Our robot's roof scanner has to stand still relative to the chassis, not on the plastic roof. Between them is a water tank. Design the frame that bridges it.

Datum: the top of the steel shelf, on the centre line.
- Foot plates, 4.76 mm thick, are bolted to the shelf at x ±405.
- The tank is 750 wide and 370 high, with its upper edges rounded to 90. Your frame also keeps it down, through an 8 mm foam pad on its top.
- Inside of the shell, from the centre line: 445 at 260 high, 424 at 330, 394 at 380, 373 at 403.
- The scanner's column stands on the middle of your frame.

Scanner and column weigh 1.8 kg, centred 565 up. Allow for jolts of 5 g, or 90 N, in any direction. Damp air. 200 a year.

One square tube, bent into a hoop, passes over the tank without a joint. I choose 25 × 25 × 2 mm in S235: the flat top gives the column and the foam pad a seat, and the steel welds to the foot plates. Bare S235 rusts in damp air, so the frame is painted after welding.

The legs stand at x ±405, 17.5 mm clear of the tank. The top bar's underside is at 378, the tank plus the pad.

The corners decide whether it fits. A square corner would reach 417 from the centre at 403 high, where the shell leaves 373. Bent to a 130 mm centre-line radius, the hoop stays inside the shell and still passes the tank's rounded edge by over 5 mm.

Fore and aft is the weak direction. There 90 N on a 560 mm lever makes 50,400 N mm. The hoop's own 2.0 kg, at 5 g another 100 N on 283 mm, adds 28,300. Shared by two legs of 1,230 mm³, rounded corners counted, that gives 32 MPa, far under S235's yield of 235. The section is chosen for a steady scanner, and strength follows.

Both bends have the same radius, so one bending die makes the piece.

The part in build123d (millimetres):

```python
"""Mast hoop. z = 0 is the ground under the robot; the brief's datum, the top of the shelf, is at z = 720."""

from build123d import *

P5 = 4.76
TUBE_WALL = 2
SHELF_TOP = 720
MAST_TUBE = 25
MAST_X = 405
MAST_R = 130
STOP_PAD = (24, 30, 8)
DIRTY_TANK = (750, 745, 370)
X = Vector(1, 0, 0)
Z = Vector(0, 0, 1)


def box_section(w, h, wall):
    with BuildSketch() as s:
        RectangleRounded(w, h, 1.5 * wall)
        RectangleRounded(w - 2 * wall, h - 2 * wall, 0.5 * wall, mode=Mode.SUBTRACT)
    return s.sketch


MAST_TOP = SHELF_TOP + DIRTY_TANK[2] + STOP_PAD[2] + MAST_TUBE / 2


def mast_path():
    with BuildLine() as line:
        FilletPolyline((-MAST_X, 0, SHELF_TOP + P5), (-MAST_X, 0, MAST_TOP), (MAST_X, 0, MAST_TOP), (MAST_X, 0, SHELF_TOP + P5), radius=MAST_R)
    return line.wire()


path = mast_path()
with BuildPart() as p:
    with BuildSketch(Plane(path @ 0, x_dir=X, z_dir=Z)):
        add(box_section(MAST_TUBE, MAST_TUBE, TUBE_WALL))
    sweep(path=path)

result = p.part
```
